The base of a clean-room robot is an open frame that needs a skin. Design the rear half; a front half meets it at y = 0. Datum: turn axis, heights from the foot's underside, with this half lying toward −y.

The foot plate's top is at 12 mm. The top plate, from 585 to 605, is 257 mm across with its corners cut by 39.5. Two uprights have outer faces at x = ±128.5. M3 threads face outward at x = ±128.5, y = −10, at heights of 20, 210, 400 and 591, and at x = 0, y = −128.5, at 20 and 591. Round posts of 16 mm stand in the corners at (±104, −101). An earth lead must be bolted to the skin near x = −70 on its rear face, at 122.

A fan holds a slight suction inside. The skin comes off for service. 120 a year.

A single folded sheet suits this skin: it has no seams except where it meets the front half, and 120 a year do not justify a press tool. I use 5052-H32, 1.5 mm thick, because it folds without cracking; it is cut by laser and bent on the brake.

The shape follows the top plate: 260 mm across outside, with the corners cut by 40. That takes four folds of 45°, each with 3 mm inside radius. The cut corners still pass the round posts by about 1 mm.

It runs from 12.5 to 605 mm. The top is flush with the top plate, and a 0.5 mm gap at the foot keeps it from standing on the plate. The two halves share another 0.5 mm at their seam. Such gaps are narrow enough for air that only flows inward.

Eleven holes of 3.4 mm are cut with the outline: eight along the edges, two on the rear face and one for the earth screw.

The part in CadQuery (millimetres):

```python
"""Rear casing."""

import cadquery as cq

CLEAR = {2.5: 2.9, 3: 3.4, 4: 4.5, 5: 5.5, 6: 6.6, 8: 9}

TABLE = 605
FOOT_T = 12
BODY, BODY_CUT, SKIN, BEND_R, SEAM = 260, 40, 1.5, 3, 0.5
CASING_Z = FOOT_T + SEAM
CASING_ROWS, CASING_SEAM_Y = (20, 210, 400, 591), 10
CASING_SEAM_HOLES = [(-CASING_SEAM_Y, z) for z in CASING_ROWS]
CASING_FACE_HOLES = [(0, z) for z in (CASING_ROWS[0], CASING_ROWS[-1])]
REAR_EARTH_HOLES = [(-70, 122)]

# A square tube with its corners cut and bent
tube = (
    cq.Workplane("XY", origin=(0, 0, CASING_Z))
    .rect(BODY, BODY)
    .extrude(TABLE - CASING_Z)
    .edges("|Z")
    .chamfer(BODY_CUT)
    .edges("|Z")
    .fillet(BEND_R + SKIN)
    .faces("<Z or >Z")
    .shell(-SKIN)
)

# Everything in front of the seam
front = (
    cq.Workplane("XY", origin=(0, -SEAM / 2, 0))
    .box(2 * BODY, BODY, 2 * TABLE, centered=(True, False, False))
)

seam_holes = (
    cq.Workplane("YZ")
    .pushPoints(CASING_SEAM_HOLES)
    .circle(CLEAR[3] / 2)
    .extrude(BODY, both=True)
)
face_holes = (
    cq.Workplane("XZ")
    .pushPoints(CASING_FACE_HOLES + REAR_EARTH_HOLES)
    .circle(CLEAR[3] / 2)
    .extrude(BODY)
)

result = tube.cut(front).cut(seam_holes).cut(face_holes)
```
